- The top piece of a weight stack, always lifted. With its 1.5 kg stem it is the lightest load, and should come to about 14 kg.
- Datum: centre of the underside.
- Two 25 mm guide rods, 80 mm to either side. Their bushes snap into 30 mm holes over a 17 mm land, with a 33 mm flange standing on top.
- A 25 mm stem through the centre, held by a 10 mm cross pin 14 mm up.
- A 10 mm dial spindle, front to back, 44 mm up, turns by quarter turns to pick up a 3.7 kg weight hung 54 mm behind the centre. An M6 screw 27 mm behind the centre retains it, and an M6 ball plunger 27 mm in front clicks it.
- Room: 620 mm wide, 44 mm behind the rods.
- 1,000 a year.

Two cross holes at 14 and 44 mm need a deep block, so it is 60 mm high, with 11 mm of steel above the spindle. At 80 mm deep and 360 mm long it weighs 12.4 kg after drilling, and 14 kg with the stem.

The bush holes are opened to 35 mm from below, 43 mm deep, which leaves the 17 mm land at the top. The tall bushes then stand on the upper face, where their length steadies the block against the weight hung behind it.

The stem's hole is 25.5 mm. The spindle's is 10.2 mm, close enough to turn without wobble. Two M6 threads run down from the top into that hole, so screw and ball plunger can be reached from above.

It is sawn from S235 bar, milled and drilled, then powder coated black with all its holes plugged. A coat of 0.06 to 0.1 mm a side would take 0.12 to 0.2 mm off the spindle's hole, which has only 0.2 mm of play, and would clog the threads. A solid block gives the weight and all the bearings in one piece.

The model, in CadQuery:

```python
"""Head plate."""

import cadquery as cq

BUSH_LAND = 17
HEAD = (360, 80, 60)
ROD_X = 80
BUSH_D = 30
BUSH_RECESS = 35
STEM_D = 25
STEM_PIN_Z = 14
PLUNGER_Z = 44
PLUNGER_D = 10
PLUNGER_SCREW_Y = 27
DETENT_Y = -27

result = (
    cq.Workplane("XY")
    .box(*HEAD, centered=(True, True, False))
    .faces("<Z")
    .workplane(origin=(0, 0, 0))
    .pushPoints([(-ROD_X, 0), (ROD_X, 0)])
    .cboreHole(BUSH_D, BUSH_RECESS, HEAD[2] - BUSH_LAND)
    .faces(">Z")
    .workplane(origin=(0, 0, 0))
    .hole(STEM_D + 0.5)
    .faces("<Y")
    .workplane(origin=(0, 0, 0))
    .pushPoints([(0, STEM_PIN_Z)])
    .hole(10)
    .faces("<Y")
    .workplane(origin=(0, 0, 0))
    .pushPoints([(0, PLUNGER_Z)])
    .hole(PLUNGER_D + 0.2)
    .faces(">Z")
    .workplane(origin=(0, 0, 0))
    .pushPoints([(0, PLUNGER_SCREW_Y), (0, DETENT_Y)])
    .hole(6, HEAD[2] - PLUNGER_Z)  # M6
)
```
